A servo motor stands partly out of the top of a robot's turntable, and this hood covers it against grinding dust. Taking the turntable's top as z = 0 and the waist axis as x = y = 0, the motor fills x = −22 to 38 up to z = 11.4, and slides up to 2.5 mm higher when its belt is slackened; the opening runs from x = −28 to 42 over the full width, and on to x = −41 within y = ±32; M4 threads lie at x = −39 and 52, y = ±40. Shoulder cheeks stand at y = ±74, each with 2 mm foam to be squeezed to about 1.25 mm; the cheek at y = −74 has a window for the motor, open up to z = 14.4, and the upper arm sweeps 23.5 mm above the turntable; 300 hoods a year carry no load but their own weight.

With no load to carry, 1.5 mm aluminium sheet is enough: laser cut, bent four times into a hat section and painted. All bends are parallel and have a 2 mm inside radius.

The hump is 64 mm wide inside, which leaves 2 mm on each side of the motor. Its underside is at 15 mm, 3.6 mm above the motor, and its top at 16.5 mm stays 7 mm below the arm. A hump 1.5 mm lower would be too low when the belt is slackened: the motor can rise to 13.9 mm, and would strike the hood 0.4 mm before the end of its travel. Over the window at y = −74, only 0.6 mm of the sheet's 1.5 mm edge would press on foam with the cheek behind it. At 15 mm, the underside clears the raised motor by 1.1 mm and lies wholly above the window. The flat flanges reach x = −48 and 60, so they overlap the opening by 7 mm in front and 18 mm behind, and take the four screws.

The hood is 145.5 mm long. Each end therefore stops 1.25 mm from its cheek and squeezes the foam there.

The model, in FreeCAD:

```python
"""Motor hood."""

import math
import FreeCAD as App
import Part
from FreeCAD import Vector

FOAM_GAP = 1.25
CLEAR = {2.5: 2.9, 3: 3.4, 4: 4.5, 5: 5.5, 6: 6.6, 8: 9}
SHEET = 1.5
TABLE_HALF = 74
HOOD_HIGH, HOOD_HUMP, HOOD_ENDS, HOOD_HALF, HOOD_SCREWS, HOOD_BEND = 16.5, (-24, 40), (-48, 60), TABLE_HALF - FOAM_GAP, (-39, 52, 40), 2


def above_and_below(spots):
    return [(u, way * v) for u, v in spots for way in (1, -1)]


def arcs(outline, y):
    """Start, middle and end of each square corner's fillet."""
    points = [Vector(u, y, v) for u, v, r in outline]
    fillets = []
    for i, (u, v, r) in enumerate(outline):
        p = points[i]
        back = (points[i - 1] - p).normalize()
        on = (points[(i + 1) % len(points)] - p).normalize()
        fillets.append((p + back * r, p + (back + on) * (r * (1 - math.sqrt(0.5))), p + on * r))
    return fillets


def sketch(outline, y):
    fillets = arcs(outline, y)
    edges = []
    for (start, middle, end), following in zip(fillets, fillets[1:] + fillets[:1]):
        if (end - start).Length > 1e-6:
            edges.append(Part.Arc(start, middle, end).toShape())
        edges.append(Part.LineSegment(end, following[0]).toShape())
    return Part.Face(Part.Wire(edges))


HOOD_SCREW_SPOTS = above_and_below([(x, HOOD_SCREWS[2]) for x in HOOD_SCREWS[:2]])


def hood_section(thick):
    (left, right), (first, last), outer, under = HOOD_HUMP, HOOD_ENDS, HOOD_BEND + SHEET, HOOD_HIGH - SHEET
    inside = [(first, 0, 0), (left, 0, outer), (left, under, HOOD_BEND), (right, under, HOOD_BEND), (right, 0, outer), (last, 0, 0)]
    return inside + [(last, thick, 0), (right + thick, thick, HOOD_BEND), (right + thick, under + thick, HOOD_BEND + thick), (left - thick, under + thick, HOOD_BEND + thick), (left - thick, thick, HOOD_BEND), (first, thick, 0)]


def make_motor_hood():
    """A hat section over the J2 motor; z = 0 lies on the turntable."""
    hood = sketch(hood_section(SHEET), -HOOD_HALF).extrude(Vector(0, 2 * HOOD_HALF, 0))
    holes = [Part.makeCylinder(CLEAR[4] / 2, SHEET + 2, Vector(x, y, -1)) for x, y in HOOD_SCREW_SPOTS]
    return hood.cut(holes)


result = make_motor_hood()
Part.show(result)
```
